This is the moving part of a small outdoor relief valve, 500 a year: it holds a glued rubber face on a round seat of 23 mm, must rise exactly 5 mm, and can be pulled by hand for a test. Heights count from the face that takes the rubber. A hood of 32 mm bore covers it, with its roof from 17.1 to 20.1 mm up and a 6.2 mm hole in the middle; a coil spring, 17 mm outside and 14.6 mm inside, stands under that roof and gives the needed 10.4 N at a length of 14.1 mm, or 18 N when the valve is open, and a knob with a blind M6 thread, 7.2 mm deep, goes on above the hood with its foot 25.1 mm up and a 3 mm lock nut under it.

The spring's length sets the thickness: 17.1 - 14.1 leaves 3 mm for the disc. At 28 mm across, it overlaps the seat by 2.5 mm all round, enough to stay on it if it shifts sideways, and keeps 2 mm to the hood.

A 6 mm post runs up through the hood's hole and guides the disc with 0.2 mm of play. Below it, a 12 mm boss ends 12.1 mm up, so it meets the roof after exactly 5 mm. The same boss centres the spring, with 1.3 mm to spare all round.

The post is threaded M6 from the hood's top at 20.1 mm to its end at 31.1 mm, for the lock nut and knob.

All of it is round about one axis, so disc, boss and post are turned in one piece from aluminium bar, which keeps the face square to the guide. It weighs about 9 g, nothing beside the spring's 10.4 N. The alloy itself stands the weather.

The part in CadQuery (millimetres):

```python
"""Relief disc. The post's shoulder meets the hood at full lift.

Drawn at its height over the top of the tank's cover: the face that takes the rubber, the brief's zero, lies at z = 307.9.
"""

import cadquery as cq

VALVE_SEAT = 307
HOOD_ROOF = 325
RELIEF_SEAL_SET = 0.9
DISC_D, DISC_T, RELIEF_LIFT, KNOB_Z = 28, 3, 5, 333
DISC_Z = VALVE_SEAT + RELIEF_SEAL_SET
RELIEF_POST_TOP = KNOB_Z + 6

r, back, shoulder = DISC_D / 2, DISC_Z + DISC_T, HOOD_ROOF - RELIEF_LIFT

result = (
    cq.Workplane("XZ")
    .polyline([(0, DISC_Z), (r, DISC_Z), (r, back), (6, back), (6, shoulder), (3, shoulder), (3, RELIEF_POST_TOP - 0.7),
               (2.3, RELIEF_POST_TOP), (0, RELIEF_POST_TOP)])
    .close()
    .revolve(360, (0, 0, 0), (0, 1, 0))
)
```
